This plate is the load surface of a powered platform trolley for 100 kg, to stand half as much again. Datum: middle of its front edge, x across, y to the rear.

Under its edge stands a skirt, 615 x 790 outside with corners of radius 60. Two rails at x ±190 and crossmembers at y 236, 400 and 580, all 30 wide, carry it.

A folding handle stands at x ±190, y 21. At each place two upright lugs, 4 thick and 30 long, pass through the plate, centred 19 to either side. Between them a socket 34 wide is welded under the plate, and a 20 mm lock bolt drops through into it. The bolt needs 2 mm clear all round, and 2 mm more toward the front, where its tip swings out. Cable glands M16 at x -116 and M12 at x +116 also sit at y 21.

Hands and crates slide over the edges. Indoor use, mopped floors; 400 a year.

The frame breaks the surface into small fields, so a thin plate will do: 2.5 mm weighs 9.5 kg. S355 resists dents from crate corners better than mild steel. It is laser-cut, since everything in it is an outline or a hole.

The outline matches the skirt, so that the seam can be ground flush. The top edge is rounded to 2 mm for hands and crates, which leaves 0.5 mm of square edge above the seam.

All openings lie in the front 37 mm, and the rest stays plain for goods. The lug slots are 4.4 x 30.4, a sliding fit for welding. The bolt holes are 24 x 26, with the extra 2 mm toward the front, and 4.8 mm of plate remains between each and its lug slots. The gland holes are 16.4 and 12.4, which leaves room for powder coat.

CAD program (CadQuery, mm):

```python
"""Deck top."""

import cadquery as cq

SIDES = (-1, 1)
PANEL_PLAY = 0.4  # of a cut-out round its fitting: the laser's scatter and the powder coat
DECK_W = 615
DECK_L = 790
DECK_R = 60
DECK_T = 2.5
DECK_EDGE = 2
GLAND_X, GLAND_D = 116, {-1: 16, 1: 12}
POST_X, POST_Y = 190, 21  # centre line of uprights, bolt sockets and rails
SOCKET_W = 34
BOLT_WAY, BOLT_WAY_R, BOLT_WAY_AHEAD = 24, 3, 2  # the lock bolt's hole, its corner radius, and how much further it runs toward the front, where the lifted bolt's tip swings out
LUG_T, LUG_W, LUG_PLAY = 4, 30, 0.4
LUG_X = SOCKET_W / 2 + LUG_T / 2

top = (
    cq.Workplane("XY")
    .box(DECK_W, DECK_L, DECK_T, centered=(True, False, False))
    .edges("|Z")
    .fillet(DECK_R)
    .faces(">Z")
    .edges()
    .fillet(DECK_EDGE)
)

for s in SIDES:
    top = (
        top.pushPoints([(s * GLAND_X, POST_Y)])
        .circle((GLAND_D[s] + PANEL_PLAY) / 2)
        .cutBlind(DECK_T)
    )

top = (
    top.pushPoints([(s * POST_X, POST_Y - BOLT_WAY_AHEAD / 2) for s in SIDES])
    .sketch()
    .rect(BOLT_WAY, BOLT_WAY + BOLT_WAY_AHEAD)
    .vertices()
    .fillet(BOLT_WAY_R)
    .finalize()
    .cutBlind(DECK_T)
)

top = (
    top.pushPoints([(s * POST_X + t * LUG_X, POST_Y) for s in SIDES for t in SIDES])
    .rect(LUG_T + LUG_PLAY, LUG_W + LUG_PLAY)
    .cutBlind(DECK_T)
)

result = top
```
